- Touch guard over a breaker and the bars below it, which stay live when the cabinet's door is open. 200 a year.
- Datum: the breaker's middle on the mounting plate's face.
- Breaker: 140 wide, 255 high, 110 deep. Its terminal cover reaches 222.5 up and, with its screw heads, 113.9 out.
- The toggle, 22 wide, stands 24 out of the breaker's middle, swings 40 degrees and must stay usable.
- The contactor's tall body ends 380 below. Its shallow part, 160 wide and 110 deep, reaches further up, to 347.5 below.
- Wire bundles leave to the right at 215 and 135 below, 72 out.
- Three 26 thick cables come down at x -47, 7 and 60; they pass 290 above the datum about 80 out.
- The plate has M5 threads at x 100, 335 below and 272 above.
- Wiring mounts start at x 110.
- The 12 mm test finger must not touch live metal; the parts should be visible.

The guard has to be seen through and must not feed a fire, so it is 2 mm clear V0 polycarbonate. At this volume it is cut flat and folded, without a mould.

One piece forms the front, both sides and the top. Apart from slots and a window, it is open only toward the contactor, whose tall body comes 5 mm short of it. The front lies 115 mm from the plate inside, 1.1 mm clear of the terminal cover's screw heads. A 24 mm foot on the right takes two M5 screws and stops just before the wiring mounts.

The two wire slots are 11 mm high, so the 12 mm finger doesn't enter. The cables need slots of 30 mm. These are in the top, about 70 mm above the terminal cover, which shuts in the lugs.

All slots are open toward the plate, so the guard comes off forward with every wire connected. A window of 40 x 60 mm frees the toggle.

The part in OpenSCAD (millimetres):

```openscad
// Upper shield. Shut at both sides and on top, where the slots for the plant's cables are further from their lugs than a finger reaches.
// The origin lies on the plate's face, 85 right of the breaker's middle and 42.5 below it; y is up, z out from the plate.
// POLE_X, BREAKER_Z and the other places count from the cabinet's middle and floor.

$fn = 96;
eps = 0.01;

POLE_X = -230;
BREAKER_Z = 980;
CONTACTOR_Z = 520;
TOGGLE_WINDOW = [40, 60];
CT_LOOM_Z = 765;
TAP_LOOM_Z = 845;
SHIELD_T = 2;
SHIELD_OUT = 116;
SHIELD_W = 170;
SHIELD_FOOT = 24;
SHIELD_X = POLE_X + SHIELD_W / 2;
SHIELD_GATE = 11;
SHIELD_GATE_H = 85;
CABLE_SLOT = 30;
CABLE_SLOT_XS = [-277, -223, -170];
CABLE_SLOT_OUT = 85;
CLEAR_5 = 5.5;

low = CONTACTOR_Z + 85;
high = BREAKER_Z + 290;
mid = (low + high) / 2;
top = (high - low) / 2 + 2 * SHIELD_T;
SHIELD_SCREWS = [for (z = [low + 40, high - 18]) [SHIELD_X + 15, z]];

SHIELD_PATH = [
    [SHIELD_FOOT, SHIELD_T / 2],
    [0, SHIELD_T / 2],
    [0, SHIELD_OUT],
    [-SHIELD_W, SHIELD_OUT],
    [-SHIELD_W, SHIELD_T]
];

function unit(v) = v / norm(v);
function left(v) = [-v.y, v.x];

// One side of a strip with square bends, at distance s to the left of its middle line.
function strip_side(path, r, s) =
    let (n = len(path) - 1)
    [
        path[0] + s * left(unit(path[1] - path[0])),
        for (i = [1 : n - 1])
            let (
                a = unit(path[i] - path[i - 1]),
                b = unit(path[i + 1] - path[i]),
                centre = path[i] + r * (b - a),
                side_r = r - sign(cross(a, b)) * s
            )
            for (k = [0 : $fn / 4])
                let (angle = k * 360 / $fn)
                centre + side_r * (a * sin(angle) - b * cos(angle)),
        path[n] + s * left(unit(path[n] - path[n - 1]))
    ];

// Strip bent along the middle line path, with an inside radius of one thickness.
module bent_strip(path, width, t) {
    one = strip_side(path, 1.5 * t, t / 2);
    other = strip_side(path, 1.5 * t, -t / 2);
    linear_extrude(height = width, center = true)
        polygon(concat(one, [for (i = [len(other) - 1 : -1 : 0]) other[i]]));
}

// A rectangle with round corners.
module rounded_rectangle(size, r) {
    offset(r = r)
        square([size.x - 2 * r, size.y - 2 * r], center = true);
}

module shield(gate, levels) {
    difference() {
        rotate([90, 0, 0])
            bent_strip(SHIELD_PATH, high - low, SHIELD_T);

        for (p = SHIELD_SCREWS)
            translate([p.x - SHIELD_X, p.y - mid, -eps])
                cylinder(d = CLEAR_5, h = SHIELD_T + 2 * eps);

        for (z = levels)
            translate([-SHIELD_T, z - mid - gate / 2, -eps])
                cube([SHIELD_T + SHIELD_FOOT + eps, gate, SHIELD_GATE_H + eps]);
    }
}

module cable_slot() {
    rotate([90, 0, 0])
        linear_extrude(height = SHIELD_T + 2 * eps, center = true)
            hull()
                for (y = [-CABLE_SLOT_OUT, CABLE_SLOT_OUT])
                    translate([0, y])
                        circle(d = CABLE_SLOT);
}

difference() {
    union() {
        shield(SHIELD_GATE, [CT_LOOM_Z, TAP_LOOM_Z]);
        translate([-SHIELD_W / 2, 0, 0])
            rotate([90, 0, 90])
                bent_strip([[0, SHIELD_OUT], [top, SHIELD_OUT], [top, SHIELD_T]],
                           SHIELD_W - 4 * SHIELD_T, SHIELD_T);
    }

    for (x = CABLE_SLOT_XS)
        translate([x - SHIELD_X, top, 0])
            cable_slot();

    translate([POLE_X - SHIELD_X, BREAKER_Z - mid, SHIELD_OUT - SHIELD_T])
        linear_extrude(height = 2 * SHIELD_T)
            rounded_rectangle(TOGGLE_WINDOW, 5);
}
```
